Leads run through the battery bay of a tracked carrier, and a 28 kg battery module lifted out in a hurry will crush them. Design something that carries and shields them along each wall.

From the centre plane and the ground: the wall's inner face is at y 182, the battery's side at y 159 and its top at z 322, and the edge of the deck opening through which it lifts at y 166. The deck's underside is at z 355. The leads come through windows at z 310 to 346 at both ends of the bay, which is 510 long. The batteries are 380 long. On the fuller side there is one lead of 10 mm and one of 5 mm.

They should drop in from above, plugs already fitted. Two per carrier, in a dry bay.

The leads need a floor under them and a wall towards the battery; the hull gives the other side. So an angle is enough: 2 mm mild steel, laser-cut, bent once and welded to the hull wall.

It stands 15 mm out from the wall, to y 167. That is 8 mm from the battery and 1 mm behind the edge of the deck opening. For the first 33 mm of its lift, until its top reaches the deck, a battery that sways can knock against the upright, which keeps it off the leads. From there on, one that rises straight meets the deck's edge and not the guard. Inside, 13 mm takes the 10 mm lead with the thin one above it.

The upright is 22 high. With its underside at z 316, it ends 17 mm below the deck, and leads can be laid in over the top. At 360 long it covers nearly the whole battery and leaves 75 mm at each end, where the leads swing in to the windows. Sharp laser-cut edges would chafe the leads there, on the upright as they swing in and on the floor as they sag towards the windows' sills. So the upright's top edges and the end edges of both upright and floor are rounded to at least 0.5 mm, before the guard is welded in.

CAD program (CadQuery, mm):

```python
"""Cable guard, lengthwise along x.

The origin is at mid-length on the wall's inner face, level with the guard's underside: y 182, z 316 on the carrier. The battery lies towards -y.
"""

import cadquery as cq

GUARD_L = 360
GUARD_W = 15
GUARD_H = 22
GUARD_T = 2  # also the bend's inside radius
EDGE_R = 0.5  # at least, on the edges that leads can touch


def on_top(edge):
    return edge.Center().z > GUARD_H - 0.01


def on_end(edge):
    # those on the wall stay square for the weld
    return abs(edge.Center().x) > GUARD_L / 2 - 0.01 and edge.Center().y < -0.01


guard = (
    cq.Workplane("YZ")
    .moveTo(0, 0)
    .lineTo(-GUARD_W + 2 * GUARD_T, 0)
    .tangentArcPoint((-GUARD_W, 2 * GUARD_T), relative=False)
    .lineTo(-GUARD_W, GUARD_H)
    .lineTo(-GUARD_W + GUARD_T, GUARD_H)
    .lineTo(-GUARD_W + GUARD_T, 2 * GUARD_T)
    .tangentArcPoint((-GUARD_W + 2 * GUARD_T, GUARD_T), relative=False)
    .lineTo(0, GUARD_T)
    .close()
    .extrude(GUARD_L / 2, both=True)
    .edges()
    .filter(lambda edge: on_top(edge) or on_end(edge))
    .fillet(EDGE_R)
)

result = guard
```
